- A steel tie plate runs up through a transformer coil, close to the core's ribbon edges. This part insulates the plate from the core, whose insulation to earth is tested yearly.
- Datum: the plate's centreline and its ends. The plate is 80 wide and 811 long.
- Behind each end lies a nut bar, 66 x 20 mm with round ends and 12 thick, centred 18 mm from the plate's end. One M6 screw holds it, and it tends to turn as that is tightened. It lies between two of the core's loops, whose round corners keep about 7 mm clear of it.
- Plate and core are 4 mm apart once the plate is bolted. The plate needs most of that as play while it is slid in.
- Other boards begin 46 mm from the centreline.
- Heat: class F. 900 a year.

The voltage here is small, so thickness is set by the 4 mm gap. One millimetre of G11 insulates the plate and leaves 3 mm for sliding it in. The laminate is stiff enough to go in together with the plate, to which it is glued. It also stands the heat: class F asks for 155 °C, and G11 is good for that. The more common G10 is a class B laminate, good for 130 °C, and would fall 25 °C short.

At 86 mm wide it overlaps the plate by 3 mm on each side, so a ribbon edge cannot touch the plate round its corner. It still stops 3 mm short of the neighbouring boards.

Each end is routed into a fork, 67 mm wide and 28.5 deep, which follows the nut bar with 0.5 mm of play. The two prongs, 9.5 mm wide, and the fork's floor stop the bar from turning with its screw, so no separate locating piece is needed.

The part in FreeCAD (millimetres):

```python
"""Tie liner. Insulates a tie plate from the ribbon's edges; its forked ends keep the nut bars from turning.
The origin is on the plate's centreline, midway between its ends; y runs along the plate."""

import FreeCAD as App
import Part
from FreeCAD import Vector

PLATE_BOLT_X = 23
PLATE_BOLT_Z = (135, 910)
NUT_BAR_W = 20
NUT_BAR_PLAY = 0.5
NUT_BAR_L = 2 * PLATE_BOLT_X + NUT_BAR_W
TIE_PLATE_W = 80
TIE_PLATE_END = 18
TIE_PLATE_L = PLATE_BOLT_Z[1] - PLATE_BOLT_Z[0] + 2 * TIE_PLATE_END
TIE_LINER_T = 1  # G11 laminate, for class F
TIE_LINER_RIM = 3

width = TIE_PLATE_W + 2 * TIE_LINER_RIM
piece = Part.makeBox(width, TIE_PLATE_L, TIE_LINER_T, Vector(-width / 2, -TIE_PLATE_L / 2, 0))

notch_w = NUT_BAR_L + 2 * NUT_BAR_PLAY
notch_l = 2 * (TIE_PLATE_END + NUT_BAR_PLAY) + NUT_BAR_W
notch = Part.makeBox(notch_w, notch_l, TIE_LINER_T, Vector(-notch_w / 2, -notch_l / 2, 0))
corners = [e for e in notch.Edges if e.BoundBox.ZLength > TIE_LINER_T / 2]
notch = notch.makeFillet(NUT_BAR_W / 2 + NUT_BAR_PLAY, corners)

for y in (-TIE_PLATE_L / 2, TIE_PLATE_L / 2):
    piece = piece.cut(notch.translated(Vector(0, y, 0)))

result = piece.removeSplitter()
Part.show(result)
```
